A robot's left wheel module needs a plate that closes it from below and slides over 4 mm door strips; 2,000 a year. Measured from the floor midway between the wheels, it lies against faces 7 mm up, which have a recess 9.9 mm across and 2.8 mm deep round each screw hole, and is held by 2.9 mm tapping screws, their heads 5.5 mm across and 2.4 mm high, at 74.5 mm out and 22 behind, 136.5 and 26 behind, 96 and 82.5 ahead, 66 and 6 ahead, and 138.5 and 22 ahead; it must keep a 4 mm pivot pin, 78 to 113 mm out and 66 ahead, from falling below its axis height of 21 mm. Through it drop a tyre 72 mm across, 109 to 126 mm out, and an arm from 86 to 106 mm out that reaches 52 mm ahead at this level and whose tail lands on the plate 33 mm behind, 86 to 88 mm out; a switch of 12.8 × 6.5 × 5.8 mm, its length fore and aft, stands 66 mm out and 40.5 ahead, its underside 11 mm up.

The strips leave little height, so the plate is 2.5 mm thick, from 4.5 to 7 mm above the floor, with a 1.6 mm bevel round its edge to ride up on. The screws sit in raised cups, which keep their heads 0.9 mm inside the underside.

One stepped opening passes both tyre and arm, with 2 mm or more beside the tyre. It ends 27 mm behind the axle at the arm, so the tail finds solid plate when it lands. Two fingers 12 mm tall stand under the pivot pin's ends and close its seats without further parts.

The switch drops into a pocket and a moulded hook snaps over it, with slots for its wires. A window under the hook's barb lets the mould form it without a slide. ABS suits the snap and the knocks, and moulding makes plate, cups, fingers and pocket in one piece.

CAD program (FreeCAD, mm):

```python
"""Left module cover."""

import math
import FreeCAD as App
import Part
from FreeCAD import Vector

DRAFT = 0.6
SHUT_OFF = 3
CLEAR = 3.3
FLOOR_Z = 7
CLEARANCE, COVER_BEVEL = 4.5, 1.6  # over the floor; the lower covers' edges slide over a door strip
CUP_Z = 9.8
TRACK = 235
WHEEL_D = 72
WHEEL_W = 17
AXLE_Z = WHEEL_D / 2
ARM_X = 86
PIVOT = (-66, -15)
MOTOR = (-44, 10)
PIVOT_PIN = 4
ARM_ROUNDS = [(*PIVOT, 6), (0, 0, 23), (8, 16, 10), (*MOTOR, 16)]  # the arm's outline is a band round these
MOTOR_D = 27.7
DROP = 2 * math.degrees(math.atan2(-PIVOT[1], -PIVOT[0]))  # 30 mm at the wheel
BOX_X = (80, 131)
BOX_Y = (-41.5, 43)
NOSE = (111.4, -77)
BOX_SCREWS, MODULE_SCREWS = [(74.5, 22), (136.5, 26), (96, -82.5)], [(66, -6), (138.5, -22)]
SWITCH_H = 6.5
SWITCH_BELOW = 1.5
SWITCH_HX = -5.4
SWITCH_HY = 5.3
SWITCH_REACH = 10.8
SWITCH_PRESSED = 12
SWITCH_TX = [-5.08, 0, 5.08]


def figure(corners, z, r=0, inset=0):
    """The wire at height z round counterclockwise corners rounded by r, with its sides moved inwards by the inset."""
    points = [Vector(x, y, z) for x, y in corners]
    rounds = []
    for i, point in enumerate(points):
        u = (point - points[i - 1]).normalize()
        v = (points[(i + 1) % len(points)] - point).normalize()
        nu, nv = Vector(-u.y, u.x, 0), Vector(-v.y, v.x, 0)
        miter = (nu + nv) * (1 / (1 + nu.dot(nv)))
        corner = point + miter * inset
        if r:
            radius = math.copysign(r, u.cross(v).z) - inset  # negative in an inner corner
            reach = abs(radius) * math.tan(u.getAngle(v) / 2)
            middle = corner + miter * radius - miter * (radius / miter.Length)
            rounds.append((corner - u * reach, middle, corner + v * reach))
        else:
            rounds.append((corner, corner, corner))
    edges = []
    for i, (start, middle, end) in enumerate(rounds):
        if r:
            edges.append(Part.Arc(start, middle, end).toShape())
        edges.append(Part.LineSegment(end, rounds[(i + 1) % len(rounds)][0]).toShape())
    return Part.Wire(edges)


def pad(corners, z0, z1, r=0, draft=DRAFT):
    """The figure as a solid from z0 to z1 that narrows on its way by the draft."""
    if not draft:
        return Part.Face(figure(corners, z0, r)).extrude(Vector(0, 0, z1 - z0))
    inset = abs(z1 - z0) * math.tan(math.radians(draft))
    return Part.makeLoft([figure(corners, z0, r), figure(corners, z1, r, inset)], True, True)


def block(x0, x1, y0, y1, z0, z1, r=0, draft=DRAFT):
    return pad([(x0, y0), (x1, y0), (x1, y1), (x0, y1)], z0, z1, r, draft)


def cup(x, y):
    """A cover's sunk seat for a screw head."""
    wall = Part.makeCone(4.65, 4.6, CUP_Z - 0.4 - FLOOR_Z, Vector(x, y, FLOOR_Z))
    return wall.fuse(Part.makeCone(4.6, 4.2, 0.4, Vector(x, y, CUP_Z - 0.4)))


def cup_bore(x, y):
    head = Part.makeCylinder(6.2 / 2, CUP_Z - 2 - CLEARANCE, Vector(x, y, CLEARANCE))
    return head.fuse(Part.makeCylinder(CLEAR / 2, CUP_Z - CLEARANCE, Vector(x, y, CLEARANCE)))


def heading(a, b):
    return math.degrees(math.atan2(b[1] - a[1], b[0] - a[0]))


def swung(point, angle=DROP):
    """Where a point of the arm lies when the wheel has dropped."""
    turn = App.Rotation(Vector(0, 0, 1), -angle)
    moved = Vector(*PIVOT, 0) + turn.multVec(Vector(*point, 0) - Vector(*PIVOT, 0))
    return moved.x, moved.y


PIVOT_AT = (PIVOT[0], AXLE_Z + PIVOT[1])
PIVOT_X = (BOX_X[0] - 2, BOX_X[0] + 33)


def drop_switch_place(side):
    """Under the motor, which closes it over the last 7 of the wheel's 30 of drop."""
    y, z = swung(MOTOR)
    pressed = App.Rotation(Vector(0, 0, 1), SWITCH_PRESSED)
    tip = Vector(SWITCH_HX, SWITCH_HY, 0) + pressed.multVec(Vector(SWITCH_REACH, 0.15, 0))
    return Vector(side * 66 - 2.9, y - tip.x, AXLE_Z + z - MOTOR_D / 2 - tip.y)


def belly(z):
    """The y at which the dropped arm's underside passes that height."""
    a, b = ARM_ROUNDS[:2]
    normal = math.radians(heading(a, b) - DROP) - math.acos((a[2] - b[2]) / math.hypot(b[0] - a[0], b[1] - a[1]))
    return PIVOT_AT[0] + (a[2] - (z - PIVOT_AT[1]) * math.sin(normal)) / math.cos(normal)


HOOK_Y, HOOK_Z = (-5.3, -1.1), drop_switch_place(1).z + SWITCH_H - SWITCH_BELOW + 0.2  # the hook over the drop switch: its foot along the switch, and its barb's height


def switch_hook():
    section = [(2.4, FLOOR_Z), (4.6, FLOOR_Z), (4.3, HOOK_Z + 1.7), (3.2, HOOK_Z + 1.7), (2.4, HOOK_Z + 0.4)]
    wire = Part.makePolygon([Vector(x, -10, z) for x, z in section + section[:1]])
    hook = Part.Face(wire).extrude(Vector(0, 20, 0))
    return hook.common(block(0, 6, *HOOK_Y, FLOOR_Z, HOOK_Z + 2, draft=SHUT_OFF))


def hook_room():
    """The window under the hook's barb; its sides lean with the hook's."""
    grow = (FLOOR_Z - CLEARANCE) * math.tan(math.radians(SHUT_OFF))
    room = block(0.3, 6, HOOK_Y[0] - grow, HOOK_Y[1] + grow, CLEARANCE, HOOK_Z, draft=SHUT_OFF)
    return room.common(block(0, 3.15, -10, 10, CLEARANCE, HOOK_Z))


(y, z), switch, hook = PIVOT_AT, drop_switch_place(1), switch_hook()
outline = [(33, -65.5), (71, -65.5), (71, -82), (86, -93), (105, -93), (120, -81), (120, -47), (135, -47), (146, -28), (146, 33), (135, 47), (72, 47), (63, 28), (58, -16), (33, -16)]

# the plate, with its lower edge bevelled
lean = math.radians(3)
bevel_z = CLEARANCE + COVER_BEVEL * math.cos(lean)
cover = Part.makeLoft([
    figure(outline, FLOOR_Z, 3),
    figure(outline, bevel_z, 3, (FLOOR_Z - bevel_z) * math.tan(lean)),
    figure(outline, CLEARANCE, 3, (FLOOR_Z - CLEARANCE) * math.tan(lean) + COVER_BEVEL),
], True, True)

screws = BOX_SCREWS + MODULE_SCREWS
cover = cover.fuse([cup(*screw) for screw in screws])
cover = cover.cut([cup_bore(*screw) for screw in screws]).removeSplitter()

front, edge = belly(FLOOR_Z) - 2, TRACK / 2 - WHEEL_W / 2 - 2
cover = cover.cut(pad([(ARM_X - 3, front), (edge + 2, front), (edge + 2, BOX_Y[0] + 3), (BOX_X[1] - 2.6, BOX_Y[0] + 3), (BOX_X[1] - 2.6, BOX_Y[1] - 3), (edge, BOX_Y[1] - 3), (edge, 27), (ARM_X - 3, 27)], 0, FLOOR_Z, 1.5, 0))

for x0, x1 in ((PIVOT_X[0] + 0.1, BOX_X[0] + 1.9), (NOSE[0] - 1.9, PIVOT_X[1] - 0.1)):  # fingers under the pivot pin
    cover = cover.fuse(block(x0, x1, y - 1.95, y + 1.95, FLOOR_Z, z - PIVOT_PIN / 2))

# the drop switch's pocket
place = Vector(switch.x + 2.9, switch.y, 0)
pocket = block(-4.6, 4.6, -8.1, 8.1, FLOOR_Z, switch.z + 1.5, r=1)
pocket = pocket.cut(Part.makeBox(6, 13, 3, Vector(-3, -6.5, switch.z - 1.5)))
pocket = pocket.cut(block(-1.8, 1.8, -6.2, 6.2, switch.z - 1.5, FLOOR_Z))
for terminal in SWITCH_TX[:2]:  # ways for its two wires
    pocket = pocket.cut(block(-6, 0, terminal - 1.1, terminal + 1.1, switch.z + 2, FLOOR_Z))
pocket = pocket.cut(block(0, 6, HOOK_Y[0] - 1.1, HOOK_Y[1] + 1.1, switch.z + 2, FLOOR_Z))
cover = cover.fuse([pocket.translated(place), hook.translated(place)]).removeSplitter()
cover = cover.cut(hook_room().translated(place))

result = cover.removeSplitter()
Part.show(result)
```
